The drone's front wheels have no hub: a rim rolls around a fixed ring, and a propeller turns inside it. Design that ring, 100 a year.

Datum: wheel centre, z aft, mm; angles from the motor bars.

- Propeller: 223 diameter, near z=-15. It pulls forward with 22 N through two 8 mm tubes at 0 and 180 degrees, z=8.3, pushed in from outside and bonded.
- Hoop: square tube 10 wide at 129.5 radius, aft face z=-4. Four M3 screws come through it at 6, 96, 186 and 276 degrees.
- Rollers: six of 23 diameter at 130.5 radius, within z=±3, every 60 degrees from 15 degrees in a right wheel and from 45 in a left one. Eccentric studs shift them by up to 1, so they reach in to 118 radius.
- Rim: aft lip of 121.7 inner radius, z 17.7 to 18.9. A felt ring 0.8 thick, radius 121.1 to 124.5, seals against its inner face.
- Trim arc: 119.6 inner radius, bonded on at z=19.6.
- Front cover: 116.8 bore radius, slipped over the forward edge.

Wet, gritty floors.

The ring is shroud, motor mount and seal carrier at once, which suits one powder-printed piece in PA12. It is built flat, to keep the bore round.

A bore of 229 mm gives the propeller 3 mm of tip clearance. The wall is mostly 1.2 mm, which keeps its outside 2.3 mm inside the rollers there. The ring is 41 mm deep, with a rounded lip at each end.

Thrust arrives at the two tubes. Each enters a 12 mm boss that gives the adhesive more length than the wall would. From each boss to the nearest lug the wall grows to 2.1 mm, since the load crosses there to the hoop. The four lugs stand on the hoop's face and hold long threaded inserts, so the screws clamp insert to metal. They stand between the rollers, at least 3.9 mm clear of them.

At the aft edge a 0.9 mm shelf carries the felt behind the rim's lip, and a shallow rebate seats the trim arc. The forward edge is 116.6 mm in radius, 0.2 mm inside the cover.

The model, in FreeCAD:

```python
"""Front inner ring."""

import FreeCAD as App
import Part
from FreeCAD import Vector

WALL, PLAY = 1.2, 0.2  # sintered skins, and the gap between sintered pieces
INSERT_D = 4
STRUT_D = 8
STRUT_Z = 6.2
BOSS_D = 12
BOSS_L = 8
RING_BORE, RING_HALF, RING_LIP, RING_NECK = 114.5, 20.5, 121, 116.6
WHEEL_MOTOR_Z = 14.5  # back of the motor cup, from the wheel's middle
RIM_EDGE = -4.5
FRAME_EDGE = -5.3
RIM_FACE = 18.9
ARC_SEAT = (119.5, 19.6)
HOOP_R = 129.5
HOOP_AFT = -4
RING_LUGS = 4
LUG_ANGLE = 6
LUG_H = 7
FELT = RIM_EDGE - FRAME_EDGE
SEAL_R = 124.5
SEAL_SHELF = 0.9
SEAL_Z = RIM_FACE - WALL - FELT

X, Z = Vector(1, 0, 0), Vector(0, 0, 1)


def rod(d, start, way, length):
    return Part.makeCylinder(d / 2, length, start, way)


def bar_bosses(bore, outside):
    """The bars are pushed in through these, from outside. Heights are from the cup's back."""
    tip = Part.makeCone(BOSS_D / 2 - 1, BOSS_D / 2, BOSS_L - 2, Vector(bore - BOSS_L, 0, STRUT_Z), X)
    boss = tip.fuse(rod(BOSS_D, Vector(bore - 2, 0, STRUT_Z), X, outside - bore + 2))
    return boss.fuse(boss.mirror(Vector(0, 0, 0), X))


def arc(*points):
    return Part.Arc(*[Vector(0, r, z) for r, z in points]).toShape()


end = -1

skin, seat = RING_BORE + WALL, ARC_SEAT
shelf = [(RING_LIP, SEAL_Z), (SEAL_R, SEAL_Z), (SEAL_R, SEAL_Z - SEAL_SHELF), (RING_LIP - SEAL_SHELF, SEAL_Z - SEAL_SHELF), (RING_LIP - SEAL_SHELF, RING_HALF - 2.3)]  # for the aft felt
motor = App.Placement(Vector(0, 0, -end * WHEEL_MOTOR_Z), App.Rotation(X, 90 - 90 * end))

outer = [(RING_BORE + 4, RING_HALF), (seat[0], RING_HALF), seat, (RING_LIP, seat[1]), *shelf, (RING_NECK, RING_HALF - 2.6), (skin, RING_HALF - 5),
         (skin, 5 - RING_HALF), (RING_NECK, 3 - RING_HALF), (RING_NECK, -RING_HALF), (RING_BORE + 1.7, -RING_HALF)]
profile = Part.Wire([
    arc((RING_BORE, RING_HALF - 4), (RING_BORE + 1.2, RING_HALF - 1.2), (RING_BORE + 4, RING_HALF)),
    *Part.makePolygon([Vector(0, r, z) for r, z in outer]).Edges,
    arc((RING_BORE + 1.7, -RING_HALF), (RING_BORE + 0.5, 0.5 - RING_HALF), (RING_BORE, 1.7 - RING_HALF)),
    Part.LineSegment(Vector(0, RING_BORE, 1.7 - RING_HALF), Vector(0, RING_BORE, RING_HALF - 4)).toShape(),
])
ring = Part.Face(profile).revolve(Vector(0, 0, 0), Z, 360)
ring = ring.fuse(bar_bosses(RING_BORE, RING_NECK - 0.4).transformed(motor.toMatrix())).removeSplitter()

# the wall is doubled from each bar to its lug
height = 2 * RING_HALF - 6
base = Vector(0, 0, -height / 2)
doubler = Part.makeCylinder(RING_NECK, height, base, Z, 3 * LUG_ANGLE)
doubler = doubler.cut(Part.makeCylinder(RING_BORE + 0.5, height, base, Z))
for angle in (0, 180):
    ring = ring.fuse(doubler.rotated(Vector(0, 0, 0), Z, angle - LUG_ANGLE))
ring = ring.removeSplitter()

ring = ring.cut(rod(STRUT_D + PLAY, Vector(-130, 0, STRUT_Z), X, 260).transformed(motor.toMatrix()))

# lugs; their inserts bear on the hoop
root = skin - 0.6
sides = Part.makePolygon([Vector(HOOP_R, 4, HOOP_AFT), Vector(root, 4, HOOP_AFT), Vector(root, -4, HOOP_AFT), Vector(HOOP_R, -4, HOOP_AFT)])
nose = Part.Arc(Vector(HOOP_R, -4, HOOP_AFT), Vector(HOOP_R + 4, 0, HOOP_AFT), Vector(HOOP_R, 4, HOOP_AFT)).toShape()
lug = Part.Face(Part.Wire([*sides.Edges, nose])).extrude(Vector(0, 0, LUG_H))
lug = lug.cut(rod(INSERT_D, Vector(HOOP_R, 0, HOOP_AFT), Z, LUG_H))
lugs = [lug.rotated(Vector(0, 0, 0), Z, LUG_ANGLE + i * 360 / RING_LUGS) for i in range(RING_LUGS)]

result = ring.multiFuse(lugs).removeSplitter()
Part.show(result)
```
